We need the top of a wheeled tool cabinet. A tool chest normally stands on it; with the chest away it is a small bench for 60 kg.

Take the middle of the cabinet's lower front edge as datum: x right, y back, z up. The working face is at z = 647. Side walls have inner faces at x = ±306.7 and rise above it. The back panel's inner face is at y = 329.2, and the side walls turn in 14 mm along it. The front corner posts' inner faces are at y = 0.8. Below, the upper drawer's pull reaches z = 609.2 and must pass freely.

The chest's floor lies flat on the top and has holes for M6 screws at x = ±200, y = 280. The screws are driven from above, with no access for a spanner below. Expect damp and oil. Quantity: 20,000 a year.

A flat 0.8 mm sheet would sag under 600 N, so the edges do the work. The piece is blanked from DC01, folded down on all four sides, welded in and powder coated.

The front edge has no wall behind it and gets the deepest fold: a 35 mm rail with a 13 mm return at its foot. If it takes half the load over 613 mm, the bending moment is 23 Nm, or about 45 MPa in that section. Its lower face at z = 612 clears the drawer pull by 2.8 mm. The return also turns the raw edge away from hands reaching into the drawer.

Sides and rear need only 14 mm flanges, enough for spot welds, because the walls stiffen them.

Two 8 mm holes at x = ±200, y = 280 locate M6 weld nuts under the sheet, so the chest's screws need no second tool.

The part in OpenSCAD (millimetres):

```openscad
// Worktop.

$fn = 96;

T = 0.8;
B = 2 * T;  // outside radius of a bend: the inside radius is one thickness
LAP = 14;
M6_PILOT = 8;
SIDES = [-1, 1];
CAB_W = 615;
CAB_D = 330;
WORKTOP = 647;
CAB_RAIL = 35;
CH_Y = 45;
CHEST_SCREWS = [for (s = SIDES) [s * 200, 235]];  // from the chest's front edge, which stands at y = CH_Y

x = CAB_W / 2 - T;
y = CAB_D - T;
low = WORKTOP - LAP;
rail = WORKTOP - CAB_RAIL;

// Points of a quarter turn about c, from angle a to angle b.
function arc(c, r, a, b) = [
    for (i = [0 : $fn / 4])
        let (t = a + (b - a) * i / ($fn / 4))
            c + r * [cos(t), sin(t)]
];

// Extrudes a YZ profile along X, centred, to w on either side.
module across(w) {
    translate([-w, 0, 0])
        rotate([90, 0, 90])
            linear_extrude(2 * w)
                children();
}

// top sheet with a flange down each side
module sides() {
    left = [B - x, WORKTOP - B];
    right = [x - B, WORKTOP - B];
    translate([0, y - B, 0])
        rotate([90, 0, 0])
            linear_extrude(y - T - 2 * B)
                polygon(concat(
                    [[-x, low]],
                    arc(left, B, 180, 90),
                    arc(right, B, 90, 0),
                    [[x, low], [x - T, low]],
                    arc(right, T, 0, 90),
                    arc(left, T, 90, 180),
                    [[T - x, low]]
                ));
}

// flange down the far edge
module back() {
    bend = [y - B, WORKTOP - B];
    across(x - LAP)
        polygon(concat(
            [[CAB_D / 2, WORKTOP]],
            arc(bend, B, 90, 0),
            [[y, low], [y - T, low]],
            arc(bend, T, 0, 90),
            [[CAB_D / 2, WORKTOP - T]]
        ));
}

// front rail with its lip turned in underneath
module front() {
    top = [T + B, WORKTOP - B];
    bottom = [T + B, rail + B];
    across(x - B)
        polygon(concat(
            [[CAB_D / 2, WORKTOP]],
            arc(top, B, 90, 180),
            arc(bottom, B, 180, 270),
            [[LAP, rail], [LAP, rail + T]],
            arc(bottom, T, 270, 180),
            arc(top, T, 180, 90),
            [[CAB_D / 2, WORKTOP - T]]
        ));
}

module screws() {
    translate([0, CH_Y, low])
        for (p = CHEST_SCREWS)
            translate(p)
                cylinder(d = M6_PILOT, h = 2 * LAP);
}

difference() {
    union() {
        sides();
        back();
        front();
    }
    screws();
}
```
